This pinion sits on a stepper's shaft and drives three planets in a greased, closed gear stage of 5:1 with a fixed ring of 72 teeth.

Measure from the carrier's face, z = 0, +z to the motor. The planets have 27 teeth, module 0.4, 20° pressure angle, 50 HRC. They are 6 mm wide, turn on a 9 mm radius and can float between z = 0 and 6.3. The carrier has a recess in front of the pinion, Ø10 and 0.8 mm deep. A washer with a 9 mm bore lies behind the planets, and the pinion must pass through it when the motor is fitted. The shaft's knurled seat is Ø4.02 and ends in a shoulder at z = 6.7.

Running torque is 0.16 N·m at 430 rpm, both ways; a stall gives 0.35 N·m. 2,000 a year.

A ratio of 5:1 with a 72-tooth ring asks for 72 / 4 = 18 teeth. That is just enough to avoid undercut at 20°. The tip circle is 8 mm, so the pinion passes the 9 mm washer.

It is turned and hobbed from 42CrMo4, then hardened, and the bore is ground. Each of its teeth meshes more often than a planet's, so it gets 52 HRC, a little above theirs.

The width is 7 mm, from the shoulder at z = 6.7 to z = −0.3. It covers the planets wherever they float and stays 0.5 mm off the recess's floor.

A 4 mm bore presses on to the knurl and leaves 1.1 mm of metal under the tooth roots. At a stall each mesh carries 0.35 / (3 × 3.6 mm) = 32 N, about 45 MPa at the root. Chamfers of 0.3 mm at both ends of the bore lead it on to the shaft.

The model, in CadQuery:

```python
"""Sun gear. Here z = 0 is its front end, which lies at z = -0.3 from the carrier's face; +z points to the motor."""

from math import acos, cos, degrees, dist, pi, radians, sin, tan
import cadquery as cq

LEAD, BREAK = 0.3, 0.2  # lead-in chamfer, edge break
MODULE, PRESSURE_ANGLE, BACKLASH = 0.4, 20, 0.03
SUN_TEETH = 18
SUN_W = 7
SUN_BORE = 4


def polar(r, angle):
    return r * cos(radians(angle)), r * sin(radians(angle))


def profile(*corners):
    """The half section of a round piece as (radius, z), from its corners (diameter, z) or (diameter, z, chamfer)."""
    spots, points = [(c[0] / 2, c[1]) for c in corners], []
    for k, (corner, here) in enumerate(zip(corners, spots)):
        if len(corner) == 2:
            points.append(here)
        else:
            for there in (spots[k - 1], spots[(k + 1) % len(spots)]):
                points.append(tuple(a + (b - a) * corner[2] / dist(here, there) for a, b in zip(here, there)))
    return points


def gear_blank(teeth, width, bore):
    tip = MODULE * (teeth + 2)
    return profile((tip, 0, BREAK), (tip, width, BREAK), (bore, width, LEAD), (bore, 0, LEAD))


def flank(teeth, inner, outer, thinner):
    """An involute flank as (radius, angle from the tooth's middle), from the root outward."""
    pitch, alpha = MODULE * teeth / 2, radians(PRESSURE_ANGLE)
    base = pitch * cos(alpha)
    start, middle = max(inner, base), (pi * MODULE / 2 - thinner) / (2 * pitch) + tan(alpha) - alpha
    radii = [start + (outer - start) * share for share in (0, 0.2, 0.55, 1)]
    return [(r, degrees(middle - tan(acos(base / r)) + acos(base / r))) for r in radii]


def toothed(teeth, inner, outer, thinner):
    """The outline of a spur gear with a tooth on +x, or of the hole in an internal one."""
    side, step = flank(teeth, inner, outer, thinner), 360 / teeth
    foot, tip = side[0][1], side[-1][1]
    outline = cq.Workplane("XY").moveTo(*polar(inner, -foot))
    for k in range(teeth):
        middle = k * step
        rising = [polar(r, middle - angle) for r, angle in side]
        falling = [polar(r, middle + angle) for r, angle in reversed(side)]
        if side[0][0] > inner:
            outline = outline.lineTo(*rising[0])
        outline = (
            outline.spline(rising[1:], includeCurrent=True)
            .threePointArc(polar(outer, middle), polar(outer, middle + tip))
            .spline(falling[1:], includeCurrent=True)
        )
        if side[0][0] > inner:
            outline = outline.lineTo(*polar(inner, middle + foot))
        outline = outline.threePointArc(polar(inner, middle + step / 2), polar(inner, middle + step - foot))
    return outline.close()


teeth = SUN_TEETH
width = SUN_W
bore = SUN_BORE

blank = cq.Workplane("XZ").polyline(gear_blank(teeth, width, bore)).close().revolve(360, (0, 0), (0, 1))
outline = toothed(teeth, MODULE * (teeth / 2 - 1.25), MODULE * (teeth / 2 + 1.1), BACKLASH)

result = blank.intersect(outline.extrude(width))
```
